This piece joins a slanting brace to an upright post in the turning frame of a silo-cleaning rig. The post is 40 mm square. Measured from its centre, the brace ends on a vertical plane 60 mm forward, centred 40 mm inboard, with a foot 35 mm wide and 40 mm high. The brace brings about 1 kN at 45° when the rig lies on its transport wheels. The frame stands outdoors, and the yearly need is 80.

Between the post's front face and the brace's end plane lie exactly 40 mm. A length of 40 × 40 × 3 mm box tube fills that gap, and gives both neighbours a flat face to be welded to. It is 6061-T6, like a frame that has to stay light, and needs only two square saw cuts.

Strength does not set the section. The level brace meets the tube's side at 45°, so about 0.71 kN runs along the tube, 1.6 MPa on 444 mm², and as much shears its upper and lower walls, about 3 MPa on 240 mm². The brace's line runs to the middle of the post's front face, so it hardly bends the tube. The length comes from the welds. The inner end lies 65 mm inboard of the post's centre, which leaves 7 mm beyond the brace's foot for the fillet. From there the tube runs across the post's whole width. At 110 mm it ends 25 mm outside the post; that overhang carries nothing.

CAD program (CadQuery, mm):

```python
"""Tripod stub. z runs inboard along the tube's axis from its outer end; the post's centre lies at x = 40, z = 45."""

import cadquery as cq

WALL = 3
TUBE = 40
STUB_L = 110
R = 2

result = (
    cq.Workplane("XY")
    .rect(TUBE, TUBE)
    .extrude(STUB_L)
    .edges("|Z")
    .fillet(R)
    .cut(cq.Workplane("XY").rect(TUBE - 2 * WALL, TUBE - 2 * WALL).extrude(STUB_L))
)
```
